Under the deck of a hand-pushed airport cart hangs a box for the battery, charging boards and contacts. Datum: centreline (x), front castor swivels (y, rearward), floor (z); mm.
- Battery: 274 x 150 x 76, 5.1 kg, lying flat, centred at y 159, with 2 of foam below and above.
- Four M5 screws at x ±155, y 115 and 225 hold the box up. Its top is at z 169, under a separate cover.
- When carts nest, the next cart's front wheels swing under it from y 254 rearward, up to z 100. Above that, castor forks swing 41 round x ±146, at y 340 on the next cart and y 0 on this one.
- Three boards lie behind the battery at z 113; the charger needs air. A lid closes their space at z 140.5; it is keyed into both side walls and carries a blade for the cart behind.
- Two spring contacts mount at x ±42, y 9, z 114. A blade 140 wide on the cart ahead enters over them, as far as y 71 and up to z 151.
- A 20 switch and a 12 socket enter the side at -x (the right, for whoever pushes the cart) at y 253 and 273, z 121. Two leads plug into a board through the side at +x, y 250 to 283, z 113 to 131.
- A 30 x 30 x 10 fan stands inside the rear wall at x -116, z 123. At x 0 a magnet, 20 x 8 x 5, is glued inside the front wall and a sensor, 20 x 10 x 5, inside the rear wall.
- Spills must drain, and the box must not feed a fire.
- Our moulds have no side slides. 2,000 a year.

The battery wants depth, and the next cart's wheels want height behind it, so the floor is stepped. The sump's underside lies at 169 - 76 - 4 - 2.5 = 86.5 mm. Behind it the floor steps up to 104, which leaves 4 above the wheels. In front, under the contacts, the underside lies at 100, with a skid down to 93.

It is injection moulded in flame-retardant PC-ABS with 2.5 mm walls. Everything draws upward, with 3 degrees on the outer walls. Only the switch and socket holes lie across the draw, so they are drilled.

Ribs stop the battery with 0.5 mm of play on each side at their feet; draft opens it to 1.1 mm at the tallest tips. A wall parts it from the boards, with notches for its wires. Bosses under boards and contacts take thread-forming screws.

The four ears are 3 mm thick on two deep webs each. Their 9 mm holes leave room for steel sleeves, so that screw preload doesn't creep the plastic. Five 4 mm holes drain the sump and the contacts' mouth, and ten slots in the rear wall let the charger's heat out. The slots also drain the boards' bay, so they run down to z 106, 0.5 mm below its floor. Slots that started at z 110 would leave water 3.5 mm deep on that floor, 3 mm below live boards.

The model, in CadQuery:

```python
"""Battery housing."""

import math
import cadquery as cq

SIDES = (1, -1)  # +x, then -x
WALL = 2.5  # mouldings
SHUT_OFF = 3  # draft where a mould's halves close on each other
SEAM = 0.3  # between covers
FOAM_GAP = 2
PILOT = {2.9: 2.3, 3.5: 2.8}  # for thread-forming screws
BOSS = {2.9: 6, 3.5: 7.2}
TUB_Z = 100
TUB_TOP = 169
TUB_DRAFT = SHUT_OFF
MOUTH_PLAN = [(70, -2, 6), (84, 12, 6), (84, 100)]  # one half each, at TUB_Z
BAY_PLAN = [(144, 200), (144, 296, 8), (94, 296, 10), (78, 331, 8)]  # the next cart's forks swing 41 round their swivels, clear of its corners
TUB_X, BAY_Z, SUMP_Y = BAY_PLAN[0][0], 104, (78, 237.5)  # the boards' bay passes over the next cart's tyres; the battery stands in a sump
MOUTH_LIP, MOUTH_TOP, BULKHEAD_Y, STEP_Y = 113, 152, 76.5, 240
LID_Z = 140.5
TUB_SCREWS = [(s * 155, y) for s in SIDES for y in (115, 225)]
EAR_T = 3
SLEEVE_D = 9
LID_SCREWS, LID_WELL_Z = [(0, 251), (-66, 317), (0, 317), (66, 317)], 124
LID_KEY_Y, LID_KEY_H, LID_KEY_TAPER, LID_KEY_PLAY = (240.5, 244.5), 4, 5, 0.05  # a key of the lid in each side wall shuts the bay into a box that carries the blade
VENT_X = (100, 108, 116, 124, 132)
DRAINS, DRAIN_D = [(0, 30), *[(s * 60, y) for s in SIDES for y in (100, 226)]], 4
CONTACT_X = 42
CONTACT_W = 54
SHOE_T = 0.8
LEAF_Z = 114
LEAF_SCREWS = [(-17, 9), (17, 9)]
LEAF_REST_Y = 15.4
MAGNET_SIZE = (20, 8, 5)
MAGNET_Z = 108.5
BATTERY_SIZE, BATTERY_Y = (274, 150, 76), 159  # 8 x 4 standing 32700 cells and their board
BATTERY_PLAY, FRONT_STOPS, REAR_STOPS = 0.5, (110, 140), (130, 160)  # x and top of the ribs that stop it, above its centre of mass
PARTITION_Y, PARTITION_NOTCHES, NOTCH_Z = 237.1, [(-139.6, 4.4), (-15, 6), (87, 12)], 131  # the wall between battery and boards; x and width of the leads' ways
SUMP_Z = TUB_TOP - BATTERY_SIZE[2] - 2 * FOAM_GAP - WALL
COVER_Y = (72, 246)
COVER_SCREWS = [(s * 153, 170) for s in SIDES]
POWER_AT, POWER_SIZE, CHARGER_AT, CHARGER_SIZE, BOARD_Z = (82, 266), (116, 52), (-53, 266), (90, 50), 113
SWITCH_Y, INLET_Y, PORT_Z, FAN_AT = 253, 273, 121, (-116, 293.6, 123)
INLET_BOARD_AT = (0, 308)
INLET_BOARD_SIZE = (116, 28)
SOCKET_WINDOW = (250, 283, 131)


def tan(degrees):
    return math.tan(math.radians(degrees))


def both(half):
    """A whole outline from its half at +x."""
    return [*half, *[(-c[0], *c[1:]) for c in reversed(half)]]


def oblong(x0, x1, y0, y1, r=0):
    return [(x0, y0, r), (x1, y0, r), (x1, y1, r), (x0, y1, r)]


def centred(x, y, w, h, r=0):
    return oblong(x - w / 2, x + w / 2, y - h / 2, y + h / 2, r)


def corners_of(centre, size, inset=4):
    """The four screw places of a board."""
    return [(centre[0] + i * (size[0] / 2 - inset), centre[1] + j * (size[1] / 2 - inset)) for i in SIDES for j in SIDES]


def sides_at(corners, k):
    """The directions of the two sides that meet at corner k, and the angle between them."""
    before, here, after = [cq.Vector(*corners[i % len(corners)][:2]) for i in (k - 1, k, k + 1)]
    a, b = (here - before).normalized(), (after - here).normalized()
    return a, b, math.atan2(a.cross(b).z, a.dot(b))


def grown(corners, grow, least=0.3):
    """Corners (x, y) or (x, y, radius), anticlockwise and moved outward by grow."""
    if sum(a[0] * b[1] - b[0] * a[1] for a, b in zip(corners, corners[1:] + corners[:1])) < 0:
        corners = corners[::-1]
    moved = []
    for k, (x, y, *radius) in enumerate(corners):
        a, b, turn = sides_at(corners, k)
        step = grow / (1 + a.dot(b))
        moved.append((x + (a.y + b.y) * step, y - (a.x + b.x) * step, max(radius[0] + grow * math.copysign(1, turn), least) if any(radius) else 0))
    return moved


def contour(corners, z=0.0, grow=0.0):
    """The lines and arcs round corners, in order."""
    corners, spans, edges = grown(corners, grow, 0.01), [], []
    for k, (x, y, r) in enumerate(corners):
        a, b, turn = sides_at(corners, k)
        tip, reach = cq.Vector(x, y, z), r * math.tan(abs(turn) / 2)
        spans.append((tip - a * reach, tip + (b - a).normalized() * (r / math.cos(turn / 2) - r) if r else tip, tip + b * reach, r))
    for (start, middle, end, r), following in zip(spans, spans[1:] + spans[:1]):
        if r:
            edges.append(cq.Edge.makeThreePointArc(start, middle, end))
        if (following[0] - end).Length > 1e-6:
            edges.append(cq.Edge.makeLine(end, following[0]))
    return edges


def polygon_face(*points):
    return cq.Face.makeFromWires(cq.Wire.makePolygon(points, close=True))


def ruled(lower, upper):
    """A solid through two like contours, with flat and conical sides."""
    faces = [cq.Face.makeFromWires(cq.Wire.assembleEdges(level)) for level in (lower, upper)]
    for a, b in zip(lower, upper):
        start = a.startPoint()
        if a.geomType() == "LINE":
            faces.append(polygon_face(start, a.endPoint(), b.endPoint(), b.startPoint()))
        else:
            centre = a.arcCenter()
            axis = (start - centre).cross(a.tangentAt(0)).normalized()
            section = polygon_face(centre, start, b.startPoint(), b.arcCenter())
            sector = cq.Solid.revolve(section, math.degrees(a.Length() / a.radius()), centre, centre + axis)
            faces += [face for face in sector.Faces() if face.geomType() == "CONE"]
    return cq.Solid.makeSolid(cq.Shell.makeShell(faces))


def drafted(corners, z0, z1, draft, grow=0.0, true_at=None):
    """A prism that narrows from z0 toward z1, and has the outline's size at true_at (z0 if left out)."""
    step = abs(z1 - z0) * tan(draft) / 2
    middle = grown(corners, grow + step * (2 * ((z0 if true_at is None else true_at) - z0) / (z1 - z0) - 1), 0.3 + step)
    return ruled(contour(middle, z0, step), contour(middle, z1, -step))


def post(at, d, root, tip, draft=1.0):
    """A round boss or core pin along z, d across at its tip."""
    height = abs(tip - root)
    return cq.Solid.makeCone(d / 2 + height * tan(draft), d / 2, height, cq.Vector(*at, root), cq.Vector(0, 0, math.copysign(1, tip - root)))


def bore(at, d, z0, z1):
    return cq.Solid.makeCylinder(d / 2, z1 - z0, cq.Vector(*at, z0))


def pilot(at, size, mouth, floor):
    """The cored hole for a thread-forming screw."""
    return post(at, PILOT[size] - abs(floor - mouth) * tan(0.6), mouth, floor, 0.6)


def rib(a, b, thick, root, tip, draft=0.5):
    """A rib from a to b, thick at its root."""
    side = cq.Vector(a[1] - b[1], b[0] - a[0]).normalized() * (thick / 2)
    return drafted([(p[0] + s * side.x, p[1] + s * side.y) for p, s in ((a, -1), (b, -1), (b, 1), (a, 1))], root, tip, draft)


def group(solids):
    """Several solids on one stack."""
    return cq.Workplane().newObject(solids)


CONTACT_SCREWS = [(s * CONTACT_X + x, y) for s in SIDES for x, y in LEAF_SCREWS]
POWER_SCREWS, CHARGER_SCREWS = corners_of(POWER_AT, POWER_SIZE), corners_of(CHARGER_AT, CHARGER_SIZE)
INLET_BOARD_SCREWS = corners_of(INLET_BOARD_AT, INLET_BOARD_SIZE, 5)[::2]
BAY_SCREWS = POWER_SCREWS + CHARGER_SCREWS + INLET_BOARD_SCREWS


def flare(z):
    """How far the housing's walls lean out at the height z."""
    return (z - TUB_Z) * tan(TUB_DRAFT)


PORT_X = TUB_X + flare(PORT_Z)
TUB_HOLES = [(SWITCH_Y, 20), (INLET_Y, 12.2)]  # y and diameter
MAGNET_Y = MOUTH_PLAN[0][1] + WALL - flare(MAGNET_Z)  # on the end wall


def lid_key(side, play=0.0, past=0.0):
    """The plan of a key at the lid's underside; with play, and past both faces of the wall, that of its notch."""
    outer = TUB_X + flare(LID_Z - LID_KEY_H)
    return oblong(side * (outer - WALL - past), side * (outer + past), LID_KEY_Y[0] - play, LID_KEY_Y[1] + play)


def lobe(plan, z, wall):
    """One drafted box of the tub, its floor's edge rounded."""
    body = drafted(plan, TUB_TOP + bool(wall), z + wall, TUB_DRAFT, -wall, TUB_Z)
    return cq.Workplane(obj=body).faces("<Z").edges().fillet(3.5 - wall)


def tub_body(wall=0.0):
    return (
        lobe(oblong(-TUB_X, TUB_X, *SUMP_Y, 8), SUMP_Z, wall)
        .union(lobe(both(MOUTH_PLAN), TUB_Z, wall))
        .union(lobe(both(BAY_PLAN), BAY_Z, wall))
        .union(drafted(oblong(-22, 22, 3, 60, 6), TUB_Z + 6, TUB_Z - 7 + wall, 10, -wall, TUB_Z))  # skid
    )


floor, rear, (long, wide, _) = TUB_Z + WALL, BAY_PLAN[1][1], BATTERY_SIZE
posts = [*[(p, 2.9, BOARD_Z) for p in BAY_SCREWS], *[(p, 3.5, LID_WELL_Z) for p in LID_SCREWS]]

# the room inside, less the bosses and ribs that stand in it
room = tub_body(WALL)
room = room.cut(group([post(at, BOSS[size], BAY_Z, z) for at, size, z in posts]))
room = room.cut(group([rib((-x, y), (x, y), 3, z, TUB_TOP) for x, y, z in ((92, BULKHEAD_Y, TUB_Z), (TUB_X + 6, PARTITION_Y, BAY_Z))]))
for side in SIDES:  # the battery stands between these
    for (x, top), root, way in ((FRONT_STOPS, BULKHEAD_Y, -1), (REAR_STOPS, PARTITION_Y, 1)):
        room = room.cut(rib((side * x, root), (side * x, BATTERY_Y + way * (wide / 2 + BATTERY_PLAY)), 2.4, SUMP_Z, top))
    room = room.cut(group([rib((side * (long / 2 + BATTERY_PLAY), BATTERY_Y + y), (side * TUB_X, BATTERY_Y + y), 1.8, SUMP_Z, floor) for y in (-50, 50)]))
x, y = INLET_BOARD_AT[0], INLET_BOARD_AT[1] - INLET_BOARD_SIZE[1] / 2
room = room.cut(group([rib((x + dx, y - 1), (x + dx, y + 1.5), 2, BAY_Z, BOARD_Z) for dx in (-35, 0, 35)]))  # under the inlet board's front edge
for x in (CONTACT_X, -CONTACT_X):  # each leaf bends over these
    room = room.cut(group([rib((x + s * 4.5, LEAF_REST_Y), (x + s * CONTACT_W / 2, LEAF_REST_Y), 1.8, TUB_Z - 6, LEAF_Z) for s in SIDES]))
room = room.cut(group([rib((s * 6, MAGNET_Y + MAGNET_SIZE[2] + 0.4), (s * 6, 12), 1.8, TUB_Z - 6, MAGNET_Z + 2) for s in SIDES]))  # behind the magnet
x, y, z = FAN_AT
for side in SIDES:  # the fan slides down between these
    room = room.cut(rib((x + side * 16.3, y - 12), (x + side * 16.3, y + 8), 1.8, BAY_Z, z))
room = room.cut(rib((x - 17, y - 11.2), (x + 17, y - 11.2), 1.8, BAY_Z, z - 10))
room = room.cut(group([rib((x + dx, y - 11), (x + dx, y + 8), 1.6, BAY_Z, z - 15) for dx in (-8, 8)]))

tub = tub_body()
for x, y in TUB_SCREWS:  # ears with two webs each
    side = math.copysign(1, x)
    tub = tub.union(drafted(oblong(side * 140, x + side * 9, y - 12, y + 12, 3), TUB_TOP, TUB_TOP - EAR_T, 3))
    for web in (y - 9, y + 9):
        tub = tub.union(ruled(*[contour(oblong(side * 140, side * reach, web - t, web + t), z) for z, reach, t in ((TUB_TOP - 2, abs(x) + 7, 1), (TUB_TOP - 26, 144.5, 0.7))]))
for x, y in COVER_SCREWS:
    tub = tub.union(group([post((x, y), BOSS[3.5], TUB_TOP, TUB_TOP - 15), rib((math.copysign(140, x), y), (x, y), 2.4, TUB_TOP, TUB_TOP - 14, 1)]))
tub = tub.cut(room)

# the mouth's opening
tub = tub.cut(
    cq.Workplane("YZ")
    .polyline([(-20, MOUTH_LIP), (11, MOUTH_LIP), (16, MOUTH_TOP), (COVER_Y[0] + 1.4, MOUTH_TOP), (COVER_Y[0] + 1.9, TUB_TOP + 1), (-20, TUB_TOP + 1)])
    .close()
    .extrude(170, both=True)
)
tub = tub.union(group([post(at, BOSS[2.9], floor, LEAF_Z) for at in CONTACT_SCREWS]))

# the step down to the lid
tub = tub.cut(
    cq.Workplane("YZ")
    .polyline([(STEP_Y, LID_Z), (350, LID_Z), (350, TUB_TOP + 1), (STEP_Y - 1, TUB_TOP + 1)])
    .close()
    .extrude(170, both=True)
)
for side in SIDES:
    tub = tub.cut(group([drafted(oblong(side * x - 2, side * x + 2, rear - 3.5, rear + 7), LID_Z + 1, BAY_Z + WALL - 0.5, 1, true_at=BAY_Z + WALL - 0.5) for x in VENT_X]))  # from just below the bay's floor, to drain it
    tub = tub.cut(drafted(oblong(side * CONTACT_X - 28, side * CONTACT_X + 28, 327, 340), LID_Z + 1, LID_Z - SHOE_T - 0.1, 5, true_at=LID_Z - SHOE_T))
    tub = tub.cut(drafted(lid_key(side, LID_KEY_PLAY, 2), LID_Z + 1, LID_Z - LID_KEY_H - SEAM, LID_KEY_TAPER, true_at=LID_Z))
    x = side * CONTACT_X
    tub = tub.cut(drafted(oblong(x - 5, x + 2, BULKHEAD_Y - 4, BULKHEAD_Y + 4), TUB_TOP + 1, LEAF_Z - 3, 0.6, true_at=LEAF_Z))  # way for the contact's wire
tub = tub.cut(group([drafted(centred(x, PARTITION_Y, w, 5), TUB_TOP + 1, NOTCH_Z, 1, true_at=NOTCH_Z) for x, w in PARTITION_NOTCHES]))
tub = tub.cut(drafted(oblong(TUB_X - 3, TUB_X + 6, *SOCKET_WINDOW[:2]), LID_Z + 1, BOARD_Z, 1, true_at=BOARD_Z))
tub = tub.cut(group(
    [pilot(at, size, z, BAY_Z + WALL - 0.5) for at, size, z in posts]
    + [pilot(at, 2.9, LEAF_Z, floor + 1) for at in CONTACT_SCREWS]
    + [pilot(at, 3.5, TUB_TOP, TUB_TOP - 13) for at in COVER_SCREWS]
))
tub = tub.cut(group([bore(at, SLEEVE_D, TUB_TOP - EAR_T, TUB_TOP) for at in TUB_SCREWS]))
tub = tub.cut(group([bore(at, DRAIN_D, SUMP_Z, TUB_Z) for at in DRAINS]))

# switch and inlet, drilled square to the leaning wall with a 118 degree point
for y, d in TUB_HOLES:
    plane = cq.Plane(origin=(-PORT_X, y, PORT_Z), xDir=(0, 1, 0), normal=(tan(TUB_DRAFT), 0, -1))
    tub = tub.cut(
        cq.Workplane(plane)
        .polyline([(0, 0), (d / 2, 0), (d / 2, 3), (0, 3 + d / 2 * tan(90 - 118 / 2))])
        .close()
        .revolve(360, (0, 0, 0), (0, 1, 0))
    )

result = tub
```
